Three sleeved motor leads, each 4 mm thick, climb from a winding that may reach 140 °C through an opening in an aluminium housing, and its edges must not chafe them. The opening is 24 x 14 mm with 5 mm corners, cut from a flat top 57.5 mm above the axis down into a 98 mm bore; round its top runs a rebate 1.2 mm wide and 1.5 deep, and a connector's flat foot later laps its rear edge. Five thousand a year are wanted.

The temperature decides on silicone, moulded in one piece.

The sleeve is 0.1 mm oversize on each side, so it grips the opening by itself. With a wall of 1.1 mm it leaves a clear passage of 22 x 12 mm, where three 4 mm leads lie side by side with room to spare.

At the top a rim lies in the rebate and ends flush, so the connector's foot still sits metal to metal. The rim also stops the grommet from slipping down into the motor.

The lower end follows the round bore and reaches 0.5 mm past it. That covers the inner edge, which is the one the leads bend over.

The part in OpenSCAD (millimetres):

```openscad
// Lead grommet. It lines the opening from the top face down past the bore's edge.

$fn = 96;

FRAME = 115;
HEIGHT = FRAME / 2;
RAW_BORE = 98;
OPENING = [24, 14];
OPENING_CORNER = 5;
GROMMET_WALL = 1;
GROMMET_GRIP = 0.1;
GROMMET_RIM = [1.2, 1.5];  // the rim lies in a rebate
GROMMET_DEPTH = 14;
eps = 0.01;

module rounded(width, height, radius) {
    offset(r = radius)
        square([width - 2 * radius, height - 2 * radius], center = true);
}

module opening(grow) {
    rounded(OPENING[0] + 2 * grow, OPENING[1] + 2 * grow, OPENING_CORNER + grow);
}

module grommet() {
    difference() {
        union() {
            translate([0, 0, -GROMMET_DEPTH])
                linear_extrude(GROMMET_DEPTH)
                    opening(GROMMET_GRIP);
            translate([0, 0, -GROMMET_RIM[1]])
                linear_extrude(GROMMET_RIM[1])
                    opening(GROMMET_RIM[0] - GROMMET_GRIP);
        }
        translate([0, 0, -GROMMET_DEPTH - eps])
            linear_extrude(GROMMET_DEPTH + 2 * eps)
                opening(-GROMMET_WALL);
        translate([0, 0, -HEIGHT])
            rotate([90, 0, 0])
                cylinder(r = RAW_BORE / 2 - 0.5, h = FRAME, center = true, $fn = 360);
    }
}

grommet();
```
